Behind a mortar hopper, this part drives a feed screw that must unplug forward for cleaning. Distances run rearward from the hopper wall's wet face.

1. Screw: 45 mm tube, 35 bore, end ground to 44 and chamfered 1 mm, ending at −2. Two opposite dogs, 12 wide and 8 high, end at −23.
2. An M8 screw at −26 must retain it in reverse; its pocket in the tube lies midway between the dogs.
3. Three lip seals for a 60 mm shaft, between 5 and 48.
4. Two 30210 taper bearings (50 bore), from 52 to 120, then an M50 × 1.5 nut, 14 wide.
5. Sprocket, 48 bore, chain line at 173, driven through two M6 shear screws at 155.
6. A 30 mm shaft turns through the middle.
7. Torque 240 N m at peak, 400 when the screws shear. Thrust 5.3 kN rearward.
8. Grease and gritty mortar at the seals; six a year.

The stub stays in its bearings for good, so only the screw is disturbed at cleaning. It is turned from quenched and tempered 42CrMo4 hollow bar. The 60 mm seal track is induction hardened against grit, and ground together with the bearing seat.

A cross slot, 12.4 wide and 12 deep, takes the dogs with 0.4 mm of play. At 400 N m each dog sees 400 / 2 / 0.0265 = 7.5 kN, about 100 MPa on its 7 × 11 mm flank. Behind the slot, a 44.1 mm socket centres the screw, with an O-ring groove to keep mortar out. The screw's end pushes on the shoulder where the bore drops to 35, at about 13 MPa.

Outside, the diameters fall from 60 through the 50 mm seat and thread to 47.95 for the sprocket, so everything else goes on from the rear. The shear screws' threads run through a 6.5 mm wall.

The model, in CadQuery:

```python
"""Screw stub. Stays in its bearings: socket and slots for the screw, hardened seal track, bearing seats and sprocket seat.

z runs rearward along the axis; the hopper wall's wet face lies at z = 1090.
"""

import cadquery as cq

SLIP = 0.05  # play of spigots and sliding hubs
TIGHT = 0.03
SCREW_D, SCREW_BORE, SCREW_END_D, SCREW_Y = 45, 35, 44, (-144, 1088)
DOG_SIZE, DOG_DEPTH, DOG_PLAY, RETAINER_Y, SOCKET_RING = (8, 12, 24), 12, 0.4, 1064, (44, 2.5)
STUB_Y, STUB_D, STUB_PILOT_L, STUB_NUT_L, STUB_END_D, STUB_END_Y = 1056, 60, 16, 14, 48, 1267
SCREW_BEARING, SCREW_BEARING_Y, ABUTMENT_D = (50, 90, 21.75, 17), (1164, 1188), 57  # 30210
SHEAR_Y = 1245


def chamfered(profile):
    """Corners (radius, z) of a turned section, from rows of (diameter, z) or (diameter, z, chamfer)."""
    points = [cq.Vector(row[0] / 2, row[1]) for row in profile]
    out = []
    for k, (row, p) in enumerate(zip(profile, points)):
        near = (points[k - 1], points[(k + 1) % len(points)])
        out += [p + (q - p).normalized() * row[2] for q in near] if len(row) > 2 else [p]
    return [(p.x, p.y) for p in out]


def radial(angle, z, d, length):
    """Cutter for a radial hole, from the axis outwards."""
    return cq.Workplane("YZ", origin=(0, 0, z)).circle(d / 2).extrude(length).rotate((0, 0, 0), (0, 0, 1), angle)


def ring_groove(cord):
    """Width and depth of the groove for an O-ring: it is squeezed by a fifth."""
    return 1.4 * cord, 0.8 * cord


STUB_PILOT_Y = SCREW_Y[1] - STUB_PILOT_L
SHEAR_ANGLES = (70, 250)
STUB_SHOULDER_Y, STUB_NUT_Y = SCREW_BEARING_Y[0] - SCREW_BEARING[2], SCREW_BEARING_Y[1] + SCREW_BEARING[2]
STUB_THREAD = (STUB_NUT_Y - 2, STUB_NUT_Y + STUB_NUT_L + 1)  # M50 x 1.5
SOCKET_GROOVE = ring_groove(SOCKET_RING[1])
SOCKET_RING_Y, STUB_SOCKET_D = STUB_PILOT_Y + STUB_PILOT_L / 2 - 1, SCREW_END_D + 2 * SLIP
STUB_GROOVE = [(d, SOCKET_RING_Y + s * SOCKET_GROOVE[0] / 2) for d, s in ((STUB_SOCKET_D, 1), (SCREW_END_D + 2 * SOCKET_GROOVE[1], 1), (SCREW_END_D + 2 * SOCKET_GROOVE[1], -1), (STUB_SOCKET_D, -1))]
STUB_TRACK_END_Y = STUB_SHOULDER_Y - 4
SCREW_STUB = [(SCREW_D + 1, STUB_Y, 1), (STUB_D, STUB_Y, 0.5), (STUB_D, STUB_TRACK_END_Y), (ABUTMENT_D, STUB_SHOULDER_Y), (SCREW_BEARING[0] + TIGHT, STUB_SHOULDER_Y), (SCREW_BEARING[0] + TIGHT, STUB_THREAD[0]),
              (SCREW_BEARING[0], STUB_THREAD[0] + 1), (SCREW_BEARING[0], STUB_THREAD[1], 0.5), (STUB_END_D - SLIP, STUB_THREAD[1]), (STUB_END_D - SLIP, STUB_END_Y, 1), (SCREW_BORE, STUB_END_Y, 0.5),
              (SCREW_BORE, SCREW_Y[1]), (STUB_SOCKET_D, SCREW_Y[1]), *STUB_GROOVE, (STUB_SOCKET_D, STUB_PILOT_Y, 0.5), (SCREW_D + 1, STUB_PILOT_Y)]

stub = cq.Workplane("XZ").polyline(chamfered(SCREW_STUB)).close().revolve(360, (0, 0, 0), (0, 1, 0))
stub = stub.cut(
    cq.Workplane("XY", origin=(0, 0, STUB_Y))
    .box(DOG_SIZE[1] + DOG_PLAY, 2 * STUB_D, DOG_DEPTH, centered=(True, True, False))
)
for angle in SHEAR_ANGLES:
    stub = stub.cut(radial(angle, SHEAR_Y, 6, STUB_D))
stub = stub.cut(radial(0, RETAINER_Y, 8, STUB_D))

result = stub
```
